Please design the sliding seat for the wrist-bend motor of a robot. The motor lies across the forearm and drives the wrist by a belt. Datum: motor shaft, with the driven shaft at x = −127.5 mm.

The forearm offers a flat face with M4 threads at (±17, ±31). Between them is a window, x −24 to 32.5 and y ±23, through which the motor hangs. Motor: 40 frame, 30 pilot, two M4 screws from below on a 46 circle at 45° and 225°, reaching 5 mm past its flange. The belt stays within y ±13. Posts of the cover, 11 across, come down at (−27.5, ±45).

An M3 x 25 jack screw arrives along x, 3 mm above the face, through a fixed block that reaches from x = 35 to 44; its head bears on the block's far side. It must pull the motor against a belt load of some 100 N, over 4 mm of travel. Quantity: 200 a year. Dry, indoor use.

A plain rectangle is enough here: 54 x 76 mm, with 3 mm corners. In y it reaches over the window to the threads at ±31 and still clears the cover's posts by 1.5 mm. In x it stops 8 mm short of the fixed block, so 2 mm of travel that way never closes the gap.

Four slots along x, 4.5 mm wide with 4 mm of travel, let the plate slide. Their screws lie well outside the belt, so they can be tightened with the belt running to the pulley.

The plate is 6 mm 6061-T6. The jack screw needs an M3 thread in the edge, and 6 mm leaves 1.5 mm of metal above and below it. The hole is tapped right through to the pilot bore, 12 mm from the edge. The same thickness takes the motor's M4 screws. Laser cutting gives the outline and slots; the 30.03 mm pilot is bored, because it sets the shaft's position.

The jack screw needs that depth for the whole travel. With the plate 2 mm toward the block, 25 − 9 − 6 = 10 mm of the screw is in the plate. A blind thread 9.25 mm deep would do for the middle of the travel, but the screw would bottom 0.75 mm before the end. In the through thread its tip still stops 2 mm short of the bore.

The model, in build123d:

```python
"""J5 motor plate."""

import math
from typing import NamedTuple
from build123d import *

ADD = Mode.ADD
CUT = Mode.SUBTRACT
UP = (0, 0, 1)
DOWN = (0, 0, -1)
REAR = (1, 0, 0)
CENTRE = [(0, 0)]
PITCH = {3: 0.5, 4: 0.7, 5: 0.8, 6: 1, 8: 1.25, 10: 1.5, 12: 1.5}
CLEAR = {3: 3.4, 4: 4.5, 5: 5.5, 6: 6.6, 8: 9, 10: 11}


class Bolts(NamedTuple):
    """Like screws, whose tapped holes open at level along the axis of out; the heads bear grip further out."""
    m: int
    length: int
    grip: float
    out: tuple
    level: float
    spots: list
    wall: float = 0  # of a hole that is tapped through
    head: str = "Screw"

    @property
    def points(self):
        return [point(self.out, self.level, spot) for spot in self.spots]

    @property
    def depth(self):
        return (self.wall or self.length - self.grip) + 2.5 * PITCH[self.m]

    @property
    def drilled(self):
        return self.depth + 2 * PITCH[self.m]

    @property
    def core(self):
        return round(self.m - PITCH[self.m], 1)


class Servo(NamedTuple):
    """AC servo motor: mounting face at z = 0, shaft along +z, sockets or leads toward +x."""
    watts: int
    torque: float
    frame: int
    flange: int
    stator: int
    brake: int
    encoder: int
    pilot: int
    spots: list
    m: int
    shaft: int
    shaft_length: int
    outlet: int
    plugged: bool
    grams: int

    @property
    def drum(self):
        return {60: 56, 40: 38}[self.frame]

    @property
    def plugs(self):
        """Where power and encoder leave the brake's housing."""
        out, apart = (5, PLUG_PITCH / 2) if self.plugged else (3.5, -3.2)
        return [(self.drum / 2 + out, side * apart, -self.stator - self.outlet) for side in (-1, 1)]


def point(way, level, spot):
    """The point at level along the axis of way; spot gives its other two coordinates."""
    k = [abs(v) for v in way].index(1)
    return Vector(*spot[:k], level, *spot[k:])


def circle(pcd, count, start=0.0):
    return [polar(pcd / 2, start + 360 * k / count) for k in range(count)]


def polar(radius, angle):
    return radius * math.cos(math.radians(angle)), radius * math.sin(math.radians(angle))


def grid(xs, ys):
    return [(x, y) for x in xs for y in ys]


LEAD = 0.5
PILOT_PLAY = 0.03
PLUG_PITCH = 11.6
SERVO_100 = Servo(100, 0.32, 40, 5, 48, 26, 18, 30, circle(46, 2, 45), 4, 8, 25, 8, True, 600)
J5_CENTRES = 127.5
PLATE, SLOT_TRAVEL = 6, 4  # motor plates
FOREARM_FACE = 53
J5_PLATE_SPOTS, J5_PLATE_SIZE = grid((-17, 17), (-31, 31)), (54, 76)
BLOCK_X, BLOCK_SIZE = 167, (9, 30, 8)
TENSION_X, TENSION_Y = J5_CENTRES + J5_PLATE_SIZE[0] / 2, -FOREARM_FACE - PLATE / 2
TENSION_BOLT = Bolts(3, 25, BLOCK_X + BLOCK_SIZE[0] / 2 - TENSION_X, REAR, TENSION_X, [(TENSION_Y, 0)])


def turned(profile, way=UP, spots=CENTRE, mode=ADD):
    """Revolves a closed profile of (diameter, level) about the axis of way through each spot."""
    with BuildPart(mode=Mode.PRIVATE) as solid:
        section = Face(Wire.make_polygon([point(way, level, (d / 2, 0)) for d, level in profile]))
        revolve(section, Axis((0, 0, 0), way))
    with Locations(*[point(way, 0, spot) for spot in spots]):
        add(solid.part, mode=mode)


def bore(way, d, mouth, floor, spots=CENTRE, lead=LEAD):
    """A machined seat with a lead-in at its mouth."""
    inward = math.copysign(1, floor - mouth)
    turned([(0, mouth), (d + 2 * lead, mouth), (d, mouth + inward * lead), (d, floor), (0, floor)], way, spots, CUT)


def tapped(*sets):
    for bolts in sets:
        level = lambda depth: bolts.level - sum(bolts.out) * depth
        turned([(0, level(0)), (bolts.m, level(0)), (bolts.m, level(bolts.depth)), (bolts.core, level(bolts.depth)),
                (bolts.core, level(bolts.drilled)), (0, level(bolts.drilled + 0.18 * bolts.core))], bolts.out, bolts.spots, CUT)


def motor_bolts(motor, grip):
    """The screws that hold a motor on a plate so thick, in the motor's coordinates."""
    return Bolts(motor.m, {4: 10, 5: 12}[motor.m], motor.flange, DOWN, 0, motor.spots, grip)


class MotorPlate(NamedTuple):
    """In the motor's coordinates: outline, slots and their angle."""
    motor: Servo
    outline: list
    slots: list
    m: int
    slot_angle: int


J5_PLATE = MotorPlate(SERVO_100, [(x * J5_PLATE_SIZE[0] / 2, y * J5_PLATE_SIZE[1] / 2) for x, y in ((-1, -1), (1, -1), (1, 1), (-1, 1))], J5_PLATE_SPOTS, 4, 0)
# Tapped through to the pilot bore, so that the screw doesn't bottom within the travel
TENSION_THREAD = TENSION_BOLT._replace(level=J5_PLATE_SIZE[0] / 2, spots=[(0, PLATE / 2)], wall=(J5_PLATE_SIZE[0] - SERVO_100.pilot) / 2)


def motor_plate(spec):
    """The motor's seat; it slides in its slots to tension the belt"""
    with BuildSketch() as plan:
        Polygon(*spec.outline, align=None)
        fillet(plan.vertices(), 3)
        with Locations(*spec.slots):
            SlotCenterToCenter(SLOT_TRAVEL, CLEAR[spec.m], spec.slot_angle, mode=CUT)
    extrude(plan.sketch, PLATE, dir=UP)
    bore(UP, spec.motor.pilot + PILOT_PLAY, 0, PLATE)
    tapped(motor_bolts(spec.motor, PLATE))


with BuildPart() as part:
    motor_plate(J5_PLATE)
    tapped(TENSION_THREAD)

result = part.part
```
